A small welding carriage has a flat deck, and this side wall hangs under one edge of it. The wall carries a sprung roller frame, a handle post and the safety chain.

Datum: the middle of the deck's edge, x along the rail, depths down from the deck's underside. The deck is 254 mm long; its M5 screws come down at x = −56, 3 and 76, 5 mm in from the wall's outer face.

The roller frame slides square to the wall on two 9.98 mm ground pins at x = −10 and 42, 20.5 mm down, which your part must hold firmly. Midway, at x = 16, an M10 screw works the frame and loads its thread with 580 N. The post has M6 screws at x = −31, 9 and 29 mm down; its handle lifts 120 N. The chain needs a 12 mm eye near each end.

Keep within 50 mm below the deck. Make 300 a year, as light as is sensible.

Everything here hangs from threads and pressed pins, so thickness matters more than outline. I use 10 mm 6061-T6 plate, milled, drilled and reamed, then anodised. It has room for 10 / 1.5 = 6.7 turns of M10 thread, ample for 580 N, and puts the deck's M5 threads in the middle of the top edge, 13 mm deep.

The pin holes are 9.95 mm for a press fit on 9.98 mm pins, with a lead-in on the inner face. A drill alone cuts too wide for an interference of 0.03 mm, so they are drilled at 9.7 mm and reamed to size. Doing this in the same set-up as the M10 hole keeps all three parallel, which the sliding frame depends on.

The wall is 43 mm deep, which leaves 11 mm under the lower M6 thread. Its ends slope in from 254 mm at the deck to 186 mm at the foot. The chain eyes sit at x = ±98, 14 mm down, with at least 8 mm of metal around them.

The part in CadQuery (millimetres):

```python
"""Far cheek."""

import cadquery as cq

METRIC = {2.5: (0.45, 2.9, 4.5, 2), 3: (0.5, 3.4, 5.5, 2.5), 4: (0.7, 4.5, 7, 3), 5: (0.8, 5.5, 8.5, 4), 6: (1, 6.6, 10, 5), 8: (1.25, 9, 13, 6), 10: (1.5, 11, 16, 8)}
lead_in = 0.4
strip_t = 3
strip_z = 94
strip_mid = strip_z + strip_t / 2
bridge_pitch = 300
deck_l = 254
deck_t = 8
deck_z = 124
deck_under = deck_z - deck_t
cheek_t, cheek_h, cheek_foot = 10, 43, 186
far_screws = (-56, 3, 76)
tether_x, tether_z, tether_d = 98, 102, 12  # eyes for the chain that secures the carriage at height
wheelbase = bridge_pitch / 2  # between the roller frame's two rollers
roller_xs = (-59, -59 + wheelbase)  # the M10 screw stands midway between them
frame_pins = 26
frame_pin_d = 10
frame_pin_f7 = frame_pin_d - 0.02  # ISO 3547 bushes sit in H7 seats and slide on f7 pins
frame_pin_fit = frame_pin_f7 - 0.03
clamp_x = sum(roller_xs) / 2
post_x = -31
post_screws = (87, 107)


def tapped(plane, points, m, depth):
    """Blind threads, with the core hole three pitches deeper."""
    pitch = METRIC[m][0]
    threads = plane.pushPoints(points).circle(m / 2).extrude(depth)
    cores = plane.pushPoints(points).circle(round(m - pitch, 1) / 2).extrude(depth + 3 * pitch)
    return threads.union(cores)


def cheek_blank(screws):
    """Lies flat: y = 0 is the edge under the deck, z runs from the outer face to the inner."""
    blank = (
        cq.Workplane("XY")
        .polyline([
            (-deck_l / 2, 0),
            (-deck_l / 2, -2),
            (-cheek_foot / 2, -cheek_h),
            (cheek_foot / 2, -cheek_h),
            (deck_l / 2, -2),
            (deck_l / 2, 0),
        ])
        .close()
        .extrude(cheek_t)
    )
    blank = blank.edges("|Z").filter(lambda e: -cheek_h / 2 < e.Center().y < -1).fillet(2)
    blank = blank.edges("|Z").filter(lambda e: e.Center().y < -cheek_h / 2).fillet(4)
    deck_edge = cq.Workplane("XZ", origin=(0, 0, cheek_t / 2))
    return blank.cut(tapped(deck_edge, [(x, 0) for x in screws], 5, 13))


cheek = (
    cheek_blank(far_screws)
    .faces(">Z")
    .workplane(origin=(0, 0, cheek_t))
    .pushPoints([(clamp_x + x, strip_mid - deck_under) for x in (-frame_pins, frame_pins)])
    .cskHole(frame_pin_fit, frame_pin_fit + 2 * lead_in, 90)
    .pushPoints([(clamp_x, strip_mid - deck_under)])
    .hole(10)
    .pushPoints([(x, tether_z - deck_under) for x in (-tether_x, tether_x)])
    .hole(tether_d)
    .pushPoints([(post_x, z - deck_under) for z in post_screws])
    .hole(6)
)

result = cheek
```
